- Job: carry the clamping force of an M8 bolt across a hollow frame tube, so that the tube keeps its shape.
- Tube: mild steel, 40 mm across in the bolt's direction, 2 mm wall. The part stays in it for good; the frame is powder-coated afterwards.
- The hole through both walls is drilled to suit the part, up to 18 mm.
- Bolt heads and nuts measure 13 mm across and bear on the tube's outer faces, or on flat plates lying there.
- Load: 16 kN of bolt preload, along the axis.
- Environment: indoors, occasional damp.
- Needed: 4,200 a year.

The part is a short column with a bolt through it, so a length of steel tube does the job. It is S235, which welds to the frame without trouble, and it is sawn from stock 14 mm outside with a 2.5 mm wall. That leaves a 9 mm bore, the normal clearance for M8.

The length is 40 mm, the same as the frame tube, so both ends finish flush and the clamping force passes from one to the other. A 13 mm head falls within the 14 mm outside diameter. The section is π/4 × (14² − 9²) = 90 mm², so 16 kN gives 177 MPa, and 232 MPa right under a 13 mm head. Both are below the steel's 235 MPa yield. A 1.5 mm wall around the same bore would have 49 mm² and would yield, at 323 MPa.

The ends are sawn square and need no further shape. At 4,200 a year, one cut per piece matters. Square, flush ends leave the weld no room, though: a bead round the 14 mm edge stands proud, and a 13 mm head or a plate would sit on it instead of on the sleeve. Every weld is therefore ground flush with the tube's face before the frame is coated. The weld only keeps the sleeve in its place, and the bolt's force runs down the sleeve itself, so the metal fused below the face is enough.

The model, in build123d:

```python
"""Crush sleeve."""

from build123d import *

def ring(outer, inner, z0, z1, at=Location(), mode=Mode.ADD):
    turned([(inner, z0), (outer, z0), (outer, z1), (inner, z1)], at, mode)


def outline(points, plane=Plane.XY):
    """A sketch through corners (u, v), or (u, v, radius) where one is rounded."""
    with BuildSketch(plane) as sketch:
        with BuildLine():
            Polyline(*[p[:2] for p in points], close=True)
        make_face()
        for u, v, r in (p for p in points if len(p) == 3):
            fillet(sketch.vertices().sort_by_distance((u, v, 0))[0], r)
    return sketch.sketch


def turned(profile, at=Location(), mode=Mode.ADD):
    """Revolves a profile of (diameter, z) or (diameter, z, radius) about the z axis of a place."""
    plane = Plane(at)
    revolve(outline([(p[0] / 2, *p[1:]) for p in profile], Plane(plane.origin, x_dir=plane.x_dir, z_dir=-plane.y_dir)), Axis(plane.origin, plane.z_dir), mode=mode)


SQUARE = 40
SLEEVE_D = 14
SLEEVE_WALL = 2.5

with BuildPart() as part:
    # Both ends lie flush with the tube; the welds round them are ground flush before coating
    ring(SLEEVE_D, SLEEVE_D - 2 * SLEEVE_WALL, -SQUARE, 0)

result = part.part
```
